This is the floor of a small camera quadcopter, and it carries the motors. Datum: the craft's centre, x to its left, y to its tail.

Motors stand at (±59, ±47.25). Each has four M2 screws 8.5 mm from its axis, along x and y, and a 5 mm washer with a screw head that reach 1.3 mm below its face. Six posts take M2 screws at (±13.5, ±82.7) and (±28.7, 0). The circuit boards stand on M2 screws 18 mm from (0, -4), along x and y. A 2.5 mm cable tie holds the battery leads to a 2.8 mm rib at (0, 71.5), so that a pull on them doesn't reach the solder joints.

Guard walls circle each motor at 47.7 mm. Each has two openings at least 6.5 mm wide, for the rear left motor at 225° and 144° from +x; the others mirror these.

Each motor pulls up with 8.5 N; a hard landing pushes with 68 N. Solder joints and antennas are close, so it must neither conduct nor screen radio. Keep it light. 5,000 a year.

Glass-epoxy laminate (G10) insulates, lets radio through and can be drilled and routed from flat sheet with carbide cutters. I take 3.5 mm, with the weave at 45° to x: along the inner struts, and within 9° of the outer ones.

Each motor gets a six-sided pad on two 6 mm struts, which pass the guard's openings with at least 0.25 mm a side. A 6.5 mm hole in the pad clears the washer and screw head. Between the motors the plate is a spine, scalloped at 47.9 mm to clear the guard walls, with windows to save weight. Inside corners have a 0.8 mm radius, so a 1.6 mm cutter can make them.

In flight each strut takes half of 8.5 N at 47.9 mm, which gives 17 MPa on its 6 x 3.5 mm section. The landing gives 133 MPa, and this laminate breaks near 340, over twice that. Phenolic laminate is cheaper to cut, but breaks near 100 and would miss the landing load; G10 is about a third heavier. Carbon laminate in the same outline would bear the landing too, but then the leads need insulation and the antennas must stand clear.

The model, in FreeCAD:

```python
"""Bottom plate."""

import FreeCAD as App
import Part
from FreeCAD import Vector
from math import cos, radians, sin, sqrt

MOTOR_X, MOTOR_Y = 59, 47.25
BOTTOM_T = 3.5  # glass-epoxy laminate (G10), its weave at 45 degrees to x
END_POST, MID_POST = (13.5, 82.7), (28.7, 0)
M2_CLEAR = 2.2
SCALLOP_R, WAIST_X = 47.9, 31.5
CORNER_R = 0.8  # all corners of the outline and the windows
STRUT_W, INNER_STRUT, OUTER_STRUT = 6, 225, 144  # directions from the rear left motor
PAD_R, PAD_TURN, PAD_HOLE = 13.2, 15, 6.5
MOTOR_PATTERN = 12  # square of the four M2 motor screws, corners on the axes
MOTOR_PCR = MOTOR_PATTERN / sqrt(2)
BOTTOM_END = [(0, 82.5), (5, 82.5), (8.5, 86), (15, 86), (17.2, 81), (20.5, 75)]
DIAMOND = [(0, 64.5), (9, 59.2), (0, 53.8)]
CHEVRON_SMALL = [(0, 49), (6.8, 53), (6.8, 42.5), (0, 38.5)]
CHEVRON_LARGE = [(0, 33.7), (7.2, 37.8), (9.2, 29.8), (0, 22.8)]
TAIL_RIB = 1.4
BOTTOM_TAIL = [(TAIL_RIB, 76.5), (7.5, 76.5), (12, 71.5), (9.2, 65), (TAIL_RIB, 69)]
BOTTOM_NOSE = [(2, -77), (11, -77), (13, -72), (10, -64.8), (2.6, -68.8)]
BOTTOM_SIDE = [(11, 26), (4.5, 20.5), (13, 8.5), (18.5, 13.5)]
BUZZER_WINDOW = [(0, -38), (3.2, -39.8), (3.6, -44.5), (6.8, -47), (6.8, -53), (0, -49)]
STRAP_SLOT_X, STRAP_SLOT_L, STRAP_SLOT_W = 13.2, 16.5, 2.4
SPARE_TAIL_HOLE = (12, 76)
MOUNT_SCREWS = [(0, -67), (7, -42.5), (-7, -42.5)]
STACK_Y, STACK_PATTERN, SMALL_PATTERN = -4, 25.5, 20
POSTS = [(sx * END_POST[0], sy * END_POST[1]) for sy in (-1, 1) for sx in (1, -1)] + [(sx * MID_POST[0], 0) for sx in (1, -1)]
STACK = [(STACK_PATTERN / sqrt(2) * c, STACK_Y + STACK_PATTERN / sqrt(2) * s) for c, s in ((1, 0), (0, 1), (-1, 0), (0, -1))]
MOTOR_HOLES = [(MOTOR_PCR, 0), (0, MOTOR_PCR), (-MOTOR_PCR, 0), (0, -MOTOR_PCR)]

MOTORS = [Vector(sx * MOTOR_X, sy * MOTOR_Y, 0) for sx in (-1, 1) for sy in (-1, 1)]
Z = Vector(0, 0, 1)


def whole(half):
    """The full outline from its half at positive x."""
    return half + [(-x, y) for x, y in reversed(half) if x]


def pair(points):
    return [points, [(-x, y) for x, y in reversed(points)]]


def forward(points):
    """The same outline at the other end of the craft."""
    return [(x, -y) for x, y in reversed(points)]


def scallop(p, q):
    """The motor round which the side from p to q runs, or None for a straight side."""
    for motor in MOTORS:
        if all(abs((v - motor).Length - SCALLOP_R) < 1e-6 for v in (p, q)):
            return motor
    return None


def heading(p, q, corner):
    """The direction of the side from p to q at one of its ends."""
    motor = scallop(p, q)
    if motor is None:
        return (q - p).normalize()
    way = Z.cross(corner - motor).normalize()
    return way if way.dot(q - p) > 0 else way * -1


def corner_arc(before, corner, after, radius):
    """Start, middle and end of the arc that rounds a corner."""
    ways = [heading(before, corner, corner), heading(corner, after, corner)]
    motors = [scallop(before, corner), scallop(corner, after)]
    turn = ways[0].cross(ways[1]).z
    centre = corner + (ways[1] - ways[0]) * (radius / abs(turn))
    for motor, way in zip(motors, reversed(ways)):
        if motor is not None:  # a scallop meets a straight side
            inside = (centre - motor).Length < SCALLOP_R
            reach = SCALLOP_R - radius if inside else SCALLOP_R + radius
            base = corner + Z.cross(way) * (radius if turn > 0 else -radius) - motor
            b = base.dot(way)
            root = sqrt(b * b - base.dot(base) + reach * reach)
            centre = motor + base + way * min(-b - root, -b + root, key=abs)
            break
    ends = []
    for motor, way in zip(motors, ways):
        if motor is None:
            ends.append(corner + way * (centre - corner).dot(way))
        else:
            ends.append(motor + (centre - motor).normalize() * SCALLOP_R)
    return ends[0], centre + (corner - centre).normalize() * radius, ends[1]


def rounded(points, radius):
    """A polygon with its corners rounded, through the thickness of the plate."""
    points = [Vector(x, y, 0) for x, y in points]
    following = points[1:] + points[:1]
    arcs = [corner_arc(p, q, r, radius) for p, q, r in zip(points[-1:] + points[:-1], points, following)]
    edges = []
    for p, q, arc, next_arc in zip(points, following, arcs, arcs[1:] + arcs[:1]):
        edges.append(Part.Arc(*arc).toShape())
        start, end = arc[2], next_arc[0]
        motor = scallop(p, q)
        if motor is None:
            edges.append(Part.LineSegment(start, end).toShape())
        else:
            middle = motor + (start + end - motor * 2).normalize() * SCALLOP_R
            edges.append(Part.Arc(start, middle, end).toShape())
    return Part.Face(Part.Wire(edges)).extrude(Z * BOTTOM_T)


def from_motor(angle, along, across=0):
    """A point along and across a direction from the rear left motor."""
    c, s = cos(radians(angle)), sin(radians(angle))
    return (MOTOR_X + along * c - across * s, MOTOR_Y + along * s + across * c)


def strut_at_pad(angle, across, flat):
    """Where a side of a strut leaves the flat of the pad that faces the given direction."""
    turn = radians(angle - flat)
    return from_motor(angle, (PAD_R * cos(radians(30)) + across * sin(turn)) / cos(turn), across)


def strut_at_scallop(angle, across):
    return from_motor(angle, sqrt(SCALLOP_R**2 - across**2), across)


def strut_at_tail():
    """Where the rear side of the outer strut meets the flank of the tail."""
    (x1, y1), (x2, y2) = BOTTOM_END[3:5]
    c, s = cos(radians(OUTER_STRUT)), sin(radians(OUTER_STRUT))
    d1, d2 = [(y - MOTOR_Y) * c - (x - MOTOR_X) * s for x, y in ((x1, y1), (x2, y2))]
    k = (-STRUT_W / 2 - d1) / (d2 - d1)
    return (x1 + k * (x2 - x1), y1 + k * (y2 - y1))


def bottom_outline():
    h = STRUT_W / 2
    quarter = BOTTOM_END[1:4] + [strut_at_tail(), strut_at_pad(OUTER_STRUT, -h, PAD_TURN + 90)]
    quarter += [from_motor(PAD_TURN + turn, PAD_R) for turn in (60, 0, -60, -120)]
    quarter += [strut_at_pad(INNER_STRUT, h, PAD_TURN + 210), strut_at_scallop(INNER_STRUT, h)]
    quarter.append((WAIST_X, MOTOR_Y - sqrt(SCALLOP_R**2 - (MOTOR_X - WAIST_X) ** 2)))
    return rounded(whole(quarter + forward(quarter)), CORNER_R)


def strut_window():
    """The opening between the two struts of the rear left motor."""
    h = STRUT_W / 2
    return [
        strut_at_scallop(OUTER_STRUT, h),
        strut_at_pad(OUTER_STRUT, h, PAD_TURN + 150),
        from_motor(PAD_TURN + 180, PAD_R),
        strut_at_pad(INNER_STRUT, -h, PAD_TURN + 210),
        strut_at_scallop(INNER_STRUT, -h),
    ]


def strap_slot(x, y):
    r = STRAP_SLOT_W / 2
    s = STRAP_SLOT_L / 2 - r
    wire = Part.Wire([
        Part.Arc(Vector(x + r, y + s, 0), Vector(x, y + s + r, 0), Vector(x - r, y + s, 0)).toShape(),
        Part.LineSegment(Vector(x - r, y + s, 0), Vector(x - r, y - s, 0)).toShape(),
        Part.Arc(Vector(x - r, y - s, 0), Vector(x, y - s - r, 0), Vector(x + r, y - s, 0)).toShape(),
        Part.LineSegment(Vector(x + r, y - s, 0), Vector(x + r, y + s, 0)).toShape(),
    ])
    return Part.Face(wire).extrude(Z * BOTTOM_T)


def hole(x, y, diameter=M2_CLEAR):
    return Part.makeCylinder(diameter / 2, BOTTOM_T + 2, Vector(x, y, -1))


windows = [*map(whole, (DIAMOND, forward(DIAMOND), CHEVRON_SMALL, CHEVRON_LARGE, BUZZER_WINDOW)), *pair(BOTTOM_TAIL), *pair(BOTTOM_NOSE), *pair(BOTTOM_SIDE)]
windows += pair(strut_window()) + pair(forward(strut_window()))
cuts = [rounded(w, CORNER_R) for w in windows]
cuts += [strap_slot(x, STACK_Y) for x in (STRAP_SLOT_X, -STRAP_SLOT_X)]
for sx in (-1, 1):
    for sy in (-1, 1):
        cuts.append(hole(sx * MOTOR_X, sy * MOTOR_Y, PAD_HOLE))  # room for the shaft's end screw
        cuts += [hole(sx * MOTOR_X + x, sy * MOTOR_Y + y) for x, y in MOTOR_HOLES]
        cuts.append(hole(sx * SMALL_PATTERN / 2, STACK_Y + sy * SMALL_PATTERN / 2))
cuts += [hole(x, y) for x, y in POSTS + STACK + MOUNT_SCREWS + [SPARE_TAIL_HOLE, (-SPARE_TAIL_HOLE[0], SPARE_TAIL_HOLE[1])]]

result = bottom_outline().cut(cuts)
Part.show(result)
```
